- One of a pair of lugs that hold the rear end of a tilt cylinder on the chassis floor of a mast truck.
- Datum: the pin's axis, which runs across the truck.
- Pin Ø20 f7. The cylinder's eye is 25 wide, and the two lugs stand 26 apart.
- The floor plate's top lies 91 below the axis.
- The cylinder's barrel, Ø50, begins 26 ahead of the axis and is wider than the gap between the lugs.
- Ballast stands 50 behind the axis, and the battery tray lies 137 above it.
- The cylinder pushes backward with up to 22.6 kN at 180 bar, shared by two lugs, and swings by less than 3°.
- 1,200 a year; dry indoor use.

Each lug takes 11.3 kN, 91 mm above its weld, so bending at the foot decides the shape. I cut it from 19.05 mm S355 plate and weld it to the floor.

Beside the barrel the front edge can't move forward: it stands 24 mm ahead of the pin and leaves 2 mm to the barrel. In the lowest 66 mm, under the barrel, it could, but the rear has room enough and the front stays straight. The width therefore goes to the rear, where the edge slopes out from 28 mm at the top to 46 mm at the floor, 4 mm short of the ballast. The foot is then 70 mm long, and the stress there is 11,300 × 91 / (19.05 × 70² / 6) = 66 MPa. The weld is weaker than the plate: two fillets with a 5 mm throat, one along each side of the foot, see 11,300 × 91 / (2 × 5 × 70² / 6) = 126 MPa, about half of what fillets on S355 may carry. They stop at the rear corners, because a bead of that size round the rear end would foul the ballast.

Around the pin the pressure is 11,300 / (20 × 19.05) = 30 MPa, which needs no bush for so small a swing. The top corners are rounded to 22 mm.

The 20 mm bore is reamed after welding, so that both lugs of a pair line up, and has a 0.7 mm lead-in at each end for the pin.

CAD program (FreeCAD, mm):

```python
"""Tilt anchor.

Drawn at its height and length in the truck: z from the ground, y forward from the truck's rear face, x from the middle of the plate.
The pin's axis lies at y = 650, z = 190.
"""

import FreeCAD as App
import Part
from FreeCAD import Vector

RIGHT = Vector(1, 0, 0)
T19 = 19.05
LEAD_IN = 0.7

FLOOR_Z = 80
FLOOR_TOP = FLOOR_Z + T19
TILT_Y = (650, 975)
TILT_Z = 190
PIN_D = 20


def along_x(corners, x, length):
    points = [Vector(x, u, v) for u, v in corners]
    return Part.Face(Part.makePolygon(points + points[:1])).extrude(RIGHT * length)


def bores(shape, points, way, d, depth):
    """H7 through holes with a lead-in at both ends."""
    for p in points:
        end = p - way * depth
        shape = shape.cut(Part.makeCylinder(d / 2, depth, end, way))
        shape = shape.cut(Part.makeCone(d / 2, d / 2 + LEAD_IN, LEAD_IN, p - way * LEAD_IN, way))
        shape = shape.cut(Part.makeCone(d / 2 + LEAD_IN, d / 2, LEAD_IN, end, way))
    return shape


y = TILT_Y[0]
lug = along_x([(y - 46, FLOOR_TOP), (y - 28, TILT_Z + 28), (y + 24, TILT_Z + 28), (y + 24, FLOOR_TOP)], -T19 / 2, T19)
top_corners = [e for e in lug.Edges if abs(e.CenterOfMass.x) < 1e-6 and abs(e.CenterOfMass.z - (TILT_Z + 28)) < 1e-6
               and e.BoundBox.YLength < 1]
lug = lug.makeFillet(22, top_corners)
lug = bores(lug, [Vector(T19 / 2, y, TILT_Z)], RIGHT, PIN_D, T19)

result = lug
Part.show(result)
```
